Four motor drives in a vented robot housing share one cooler, which must carry off about 40 W in air at 40 °C. Take x from one end and z from mid-height.

The drive boards are centred at x 20.5, 61.5, 102.5 and 143.5, each 40 × 98 mm. Each stands on four M3 posts at ±15.5 in x and ±28.5 in z from its centre. Each power module, 22 × 44.4 mm, is pressed on by M3 screws 1.45 mm beyond the board's centre in x, at z ±19.65. On the other side the cooler is screwed to a 4 mm cast wall with M4 at x 31 and 143, z ±44.5. A fan blows through a 57 mm hole in that wall, centred at x 49, z 0. The yearly need is 1,000.

The section is constant and wants fins on one side and a flat on the other, so I saw it from a 6063 extrusion, 164 mm long and 98 mm high. Only drilling and tapping remain.

The base is 5 mm thick, enough for M3 threads right through. Nine fins, 2 mm thick and 9 mm high, stand at 7.8 mm pitch. At that pitch all 24 M3 holes come out in the gaps and miss the fins. Solid rails 11 mm wide at top and bottom take the M4 screws, 9.5 mm deep, and close the channels against the wall.

The fan's hole feeds eight of the ten gaps, which have about 0.030 m². At an assumed 25 W/m²K there, 40 W raises the cooler by about 53 K, to 93 °C; this is to be tested. The outermost two get no direct air, and aren't counted.

The part in CadQuery (millimetres):

```python
"""Heat sink."""

import math
import cadquery as cq

PITCH = {3: 0.5, 4: 0.7, 5: 0.8, 6: 1.0}  # ISO coarse threads


def both_sides(*points):
    return [(x, side * y) for x, y in points for side in (-1, 1)]


def grid(us, vs):
    return [(u, v) for u in us for v in vs]


def moved_by(points, by):
    return [(u + by[0], v + by[1]) for u, v in points]


SINK_X, SINK_Z, SINK_H, SINK_DEPTH, SINK_BASE, SINK_GAPS, FIN_PITCH, FIN_T = -21, 258, 98, 14, 5, 10, 7.8, 2
DRIVE_PITCH = 41
DRIVE_HOLES = grid((-15.5, 15.5), (-28.5, 28.5))
SINK_L, SINK_MID = 4 * DRIVE_PITCH, SINK_Z + SINK_H / 2
DRIVE_X = [SINK_X + DRIVE_PITCH * (k + 0.5) for k in range(4)]  # drives of joints 2, 3, 4 and 1, in the robot's x
MODULE_AT = (1.45, 0)
MODULE_SCREWS = both_sides((0, 19.65))
SINK_SCREWS = grid((10, 122), (SINK_Z + 4.5, SINK_Z + SINK_H - 4.5))
SINK_TAPS = moved_by(SINK_SCREWS, (-SINK_X, -SINK_MID))
SINK_TAP_D, SINK_TAP_DEPTH = 4, 9.5
SINK_POST_TAPS = [(x - SINK_X + u, v) for x in DRIVE_X for u, v in DRIVE_HOLES]
SINK_MODULE_TAPS = [(x - SINK_X + u, v) for x in DRIVE_X for u, v in moved_by(MODULE_SCREWS, MODULE_AT)]
BASE_TAP_D = 3


def tap_body(d, depth):
    """A blind tapped hole with its drill point, going down -Y from the origin."""
    r, drill_r = d / 2, (d - PITCH[d]) / 2
    drill_depth = depth + 3 * PITCH[d]
    tip = drill_depth + drill_r * math.tan(math.radians(20))
    return (
        cq.Workplane("XY")
        .polyline([(0, 0), (r, 0), (r, -depth), (drill_r, -depth), (drill_r, -drill_depth), (0, -tip)])
        .close()
        .revolve(360, (0, 0, 0), (0, 1, 0))
    )


END = "YZ"  # u is y, v is z; offsets run toward +x


def sink_section():
    """The heat sink's extrusion, as (y, z) corners: fins toward y = 0, between two rails for the screws."""
    points = [(-SINK_DEPTH, SINK_H / 2), (-SINK_DEPTH, -SINK_H / 2), (0, -SINK_H / 2)]
    floor, half = SINK_BASE - SINK_DEPTH, (FIN_PITCH - FIN_T) / 2
    for k in range(SINK_GAPS):
        z = (k - (SINK_GAPS - 1) / 2) * FIN_PITCH
        points += [
            (0, z - half),
            (floor + 0.6, z - half),
            (floor, z - half + 0.6),
            (floor, z + half - 0.6),
            (floor + 0.6, z + half),
            (0, z + half),
        ]
    return points + [(0, SINK_H / 2)]


sink = cq.Workplane(END).polyline(sink_section()).close().extrude(SINK_L)

# blind taps in the rails
tap = tap_body(SINK_TAP_D, SINK_TAP_DEPTH)
for x, z in SINK_TAPS:
    sink = sink.cut(tap.translate((x, 0, z)))

# taps through the base, from the back
base_taps = (
    cq.Workplane("XZ", origin=(0, -SINK_DEPTH, 0))
    .pushPoints(SINK_POST_TAPS + SINK_MODULE_TAPS)
    .circle(BASE_TAP_D / 2)
    .extrude(-(SINK_BASE + 0.5))
)
sink = sink.cut(base_taps)

result = sink
```
